Every few years a technician changes a lithium cell in a robot's base through a window of 62 by 38 mm with 6 mm corners, cut in a flat plate 4 mm thick. This lid closes the window against dust and splashing coolant; from the window's centre the plate has two M4 threads at ±37 mm along its length, nothing stands out from the plate within 55 mm of that centre, the lid carries no load beyond a knock, and one goes on each of 150 machines a year.

A flat lid on a bead of sealant is all this needs: 3 mm mild steel, laser-cut and painted. No tool or bend has to be paid for.

At 88 by 52 mm it laps the window by 13 mm at the ends, where the screws stand, and by 7 mm along the sides. The ends need the greater width because the sealant must pass between window and screw hole. With Ø4.5 holes, 3.75 mm of land remain there.

Only two screws hold it, so the lid must stay flat between them. Sheet of 3 mm is stiff enough over 74 mm to press the sealant evenly, and it can be prised off without bending. The corners are rounded to 6 mm, so they don't catch a sleeve or chip the paint.

The model, in CadQuery:

```python
"""Battery cover."""

import cadquery as cq

M4_CLEARANCE = 4.5

CELL_COVER = (88, 52, 6)
points = ((-37, 0), (37, 0))
thick = 3

width, height, radius = CELL_COVER

result = (
    cq.Workplane("XY")
    .box(width, height, thick, centered=(True, True, False))
    .edges("|Z")
    .fillet(radius)
    .faces(">Z")
    .workplane(origin=(0, 0, thick))
    .pushPoints(points)
    .hole(M4_CLEARANCE)
)
```
